Four of these stand 246 mm apart along the front of a garden gantry's beam and carry the cable chain that follows the tool carriage. From the beam's face and the middle of its M5 slot, the chain's underside lies 10 mm up and its middle 26 mm out; it is 37 mm wide, rolls out and back, and must not slip off the front. Below it a motor cable with a 14 x 5 mm plug and a light strip of 10 x 3.5 mm run along the beam and need holding, and at one of the four the chain's end is fixed by two M5 screws, 16 and 36 mm out, where it can pull with 60 N along the beam; outdoors, 4,000 a year.

With 4,000 identical pieces a year, a mould pays, and one shape serves all four places: each has the two chain holes, though only one uses them. ASA withstands the sun.

The shelf is 38 mm wide and reaches 49 mm. A lip 12 mm high at the front leaves 1.5 mm beside the chain. The top is 3 mm thick at the lip and slightly thicker at the root, from draft.

A rib along one side, 3 mm thick at its root, stiffens the top. Its window of 30 x 7 mm passes plug, cable and light strip, and the 5 mm of rib left underneath gives a tie something to hold the strip to.

Two screws, 20 mm apart, go into the beam's slot. The 60 N pull, 26 mm out, loads them with 60 x 26 / 20 = 78 N each. The top's holes and the window each need a slide in the mould.

CAD program (build123d, mm):

```python
"""Chain shelf."""

from functools import cache
from math import radians, tan
from build123d import *

CELL = 20
PLATE = 5
M5_CLEAR = 5.5
THICK_WALL = 3
DRAFT = 1
BRACKET_Z1 = 573
BEAM_Z = 563
BEAM_Y = 1.5 * CELL + PLATE + CELL / 2
BEAM_FRONT = BEAM_Y - CELL / 2
CHAIN_HOLES = 20
Y_CHAIN_Y = 9
SHELF_Z = BRACKET_Z1  # level with the top of the bracket at the beam's far end, on which the chain lies past the last shelf
SHELF_W, SHELF_REACH, SHELF_LIP, SHELF_DROP, SHELF_WINDOW = 38, 49, 12, 19, (30, 7)
SHELF_WINDOW_AT = (-SHELF_DROP / 2 - 1, SHELF_REACH / 2 + 1)
PX = (1, 0, 0)
PY = (0, 1, 0)
NY = (0, -1, 0)


def row(middle, count, pitch=CELL):
    return [middle + (k - (count - 1) / 2) * pitch for k in range(count)]


def lean(height, angle=DRAFT):
    return height * tan(radians(angle))


def panel(x0, x1, y0, y1, radius=0):
    """A rectangle between limits, as a sketch."""
    with BuildSketch(mode=Mode.PRIVATE) as sketch:
        with Locations(((x0 + x1) / 2, (y0 + y1) / 2)):
            Rectangle(abs(x1 - x0), abs(y1 - y0))
        if radius:
            fillet(sketch.vertices(), radius)
    return sketch.sketch


@cache
def make_chain_shelf():
    """Carries the Y chain. The back lies on z = 0, the shelf's top on y = 0."""
    half, lip = SHELF_W / 2, SHELF_REACH - THICK_WALL
    with BuildPart() as shelf:
        with BuildSketch(Plane.YZ.offset(-half)):
            Polygon((0, 0), (0, lip), (SHELF_LIP, lip + lean(SHELF_LIP)), (SHELF_LIP, SHELF_REACH), (-THICK_WALL, SHELF_REACH), (-THICK_WALL - lean(lip, DRAFT / 2), THICK_WALL), (-SHELF_DROP, THICK_WALL), (-SHELF_DROP, 0), align=None)
        extrude(amount=SHELF_W, dir=PX)
        with BuildSketch(Plane.XZ.offset(1)):
            Polygon((-half, 0), (THICK_WALL - half, 0), (THICK_WALL - half - lean(SHELF_REACH, DRAFT / 2), SHELF_REACH), (-half, SHELF_REACH), align=None)
        extrude(amount=SHELF_DROP - 1, dir=NY)
        extrude(panel(-half, half, -SHELF_DROP, SHELF_LIP + 1), amount=SHELF_REACH, taper=DRAFT / 2, mode=Mode.INTERSECT)
        with BuildSketch(Plane.YZ.offset(-half)), Locations(SHELF_WINDOW_AT):
            SlotOverall(*SHELF_WINDOW, rotation=90)
        extrude(amount=THICK_WALL, dir=PX, mode=Mode.SUBTRACT)
        with Locations(*[(x, BEAM_Z - SHELF_Z) for x in row(0, 2)]):
            Hole(M5_CLEAR / 2)
        with Locations(*[Plane((0, 0, z), z_dir=PY) for z in row(BEAM_FRONT - Y_CHAIN_Y, 2, CHAIN_HOLES)]):
            Hole(M5_CLEAR / 2, THICK_WALL + 0.5)
    return shelf.part


result = make_chain_shelf()
```
